Spray tips block in the field, and the operator must free one in seconds, with gloves and no tool. Your part holds the tip on the nozzle.

Zero is the nozzle body's lower end. The body is 16 mm round and has two opposite pegs, 4 mm thick, centred 7 mm up and reaching 12 mm from the axis. Against its end goes a rubber seal, 3 mm thick and 16.5 mm across, to be squeezed by about 15%. Below that is the tip: a flange 15 mm across and 2 mm thick, then a 12 mm shank with two flats 8 mm apart.

The fan of spray lies along the flats and must always come back to the same aim, 8 degrees off the line square to the pegs. Pressure is up to 5 bar. The part must not shake loose. It sees every farm chemical. 12,000 a year.

A thread would stop at a different angle each time and spoil the aim. I use a bayonet with a 60 degree turn, injection moulded in PA6-GF30. Two slides form the windows for the pegs.

At 5 bar the liquid can push with 0.5 MPa × 201 mm² = 100 N, or 50 N on each peg. The pegs bear on the windows' upper edges. A ramp of 9 degrees there squeezes the seal as the cap turns, and a 0.15 mm ridge at its end keeps the peg, with the seal as the spring.

The floor's opening is a slot about 8.2 mm wide that fits the tip's flats. It is turned so that the fan lies at its 8 degrees once the cap is locked.

The pegs enter down two channels that reach 12.6 mm from the axis, beyond the cap's 12.2 mm wall. I set the wings over them, so they close the channels and give gloved fingers a 31 mm wide grip.

The part in FreeCAD (millimetres):

```python
"""Nozzle cap. The nozzle body's lower end lies at z = -47, and the cap is drawn halfway through its turn, with the body's pegs along Y."""

import math
import FreeCAD as App
import Part
from FreeCAD import Vector

UP = Vector(0, 0, 1)
DOWN = Vector(0, 0, -1)
EAST = Vector(1, 0, 0)
DRAFT = 0.6  # mouldings


def slope(length, angle=DRAFT):
    return length * math.tan(math.radians(angle))


BAYONET_D, BAYONET_Z, BAYONET_TURN, NOZZLE_END = 16, -40, 60, -47
TIP_FLANGE = (15, 2)
TIP_SEAL_T = 3
TIP_FLATS, TIP_SQUEEZE, FAN_SKEW = 8, 0.15, 8  # the fans lie across the track, skewed so that they pass each other


def outline(points, z=0, radius=0, inset=0):
    """A polygon at a height, set in by inset, with its corners rounded."""
    if sum(a[0] * b[1] - a[1] * b[0] for a, b in zip(points, [*points[1:], points[0]])) < 0:
        points = points[::-1]
    corners = [Vector(x, y, z) for x, y in points]
    inward = [UP.cross(b - a).normalize() for a, b in zip(corners, [*corners[1:], corners[0]])]
    corners = [c + (inward[k - 1] + inward[k]) * ((inset + radius) / (1 + inward[k - 1].dot(inward[k]))) for k, c in enumerate(corners)]
    if not radius:
        return Part.makePolygon([*corners, corners[0]])
    # the corners are now the centres of the arcs
    edges = []
    for k, c in enumerate(corners):
        before, after = inward[k - 1], inward[k]
        start, end = c - before * radius, c - after * radius
        middle = c - (before + after).normalize() * radius
        edges.append(Part.Arc(start, middle, end).toShape())
        edges.append(Part.LineSegment(end, corners[(k + 1) % len(corners)] - after * radius).toShape())
    return Part.Wire(edges)


def oblong(x0, x1, y0, y1):
    return [(x0, y0), (x1, y0), (x1, y1), (x0, y1)]


def tapered(points, place, length, angle, radius=0, inset=0):
    """A prism over a polygon whose sides lean in by angle."""
    prism = Part.makeLoft([outline(points, 0, radius, inset), outline(points, length, radius, inset + slope(abs(length), angle))], True, True)
    prism.Placement = place
    return prism


TIP_Z = NOZZLE_END - (1 - TIP_SQUEEZE) * TIP_SEAL_T - TIP_FLANGE[1]
NOZZLE_CAP_TOP, NOZZLE_CAP_END = BAYONET_Z + 7, TIP_Z - 4
BAYONET_RIDGE = 0.15


def nozzle_cap_room():
    """The bore, and the slot in its floor that takes the tip's flats, so that the bayonet sets the fan."""
    slot = Part.makeCone(12.4 / 2, 12.2 / 2, TIP_Z - NOZZLE_CAP_END, Vector(0, 0, TIP_Z), DOWN)
    floor = App.Placement(Vector(0, 0, NOZZLE_CAP_END), App.Rotation(UP, FAN_SKEW - BAYONET_TURN / 2))
    slot = slot.common(tapered(oblong(-7, 7, -TIP_FLATS / 2, TIP_FLATS / 2), floor, TIP_Z - NOZZLE_CAP_END, -1, inset=-0.1))
    bore = Part.makeCone((BAYONET_D + 0.3) / 2, (BAYONET_D + 0.8) / 2, NOZZLE_CAP_TOP - TIP_Z, Vector(0, 0, TIP_Z), UP)
    return bore.fuse(slot)


def bayonet_entries():
    """Two channels down which the body's pegs enter, a part turn from where they rest."""
    place = App.Placement(Vector(0, 0, NOZZLE_CAP_TOP), App.Rotation(UP, BAYONET_TURN / 2))
    return tapered(oblong(-2.5, 2.5, -12.6, 12.6), place, BAYONET_Z - NOZZLE_CAP_TOP, 1)


def bayonet_window(j):
    """The slot in which a peg turns: a 9 degree ramp leads to a ridge, behind which the seal's spring keeps it."""
    place = App.Placement(Vector(0, 2 * j, BAYONET_Z), App.Rotation(EAST, -90 * j))
    end, high, seat = 7.7, 2.6, 1.92
    slot = [(-end, -high), (end, -high), (end, seat), (3.8, seat), (2.8, seat - BAYONET_RIDGE), (1.8, seat - BAYONET_RIDGE), (-3.5, high), (-end, high)]
    return tapered([(j * x, -j * z) for x, z in slot], place, 16, -1)


cap = Part.makeCone(11.7, 12.2, NOZZLE_CAP_TOP - TIP_Z, Vector(0, 0, TIP_Z), UP)
foot = Part.makeCone(9, 11.7, TIP_Z - NOZZLE_CAP_END, Vector(0, 0, NOZZLE_CAP_END), UP)
place = App.Placement(Vector(0, 0, NOZZLE_CAP_TOP), App.Rotation(UP, BAYONET_TURN / 2))
wings = tapered(oblong(-4.6, 4.6, -15.5, 15.5), place, -13, 2, 1.5)
cap = cap.fuse(foot).fuse(wings).removeSplitter()
for cutter in (nozzle_cap_room(), bayonet_entries(), bayonet_window(-1), bayonet_window(1)):
    cap = cap.cut(cutter)

result = cap.removeSplitter()
Part.show(result)
```
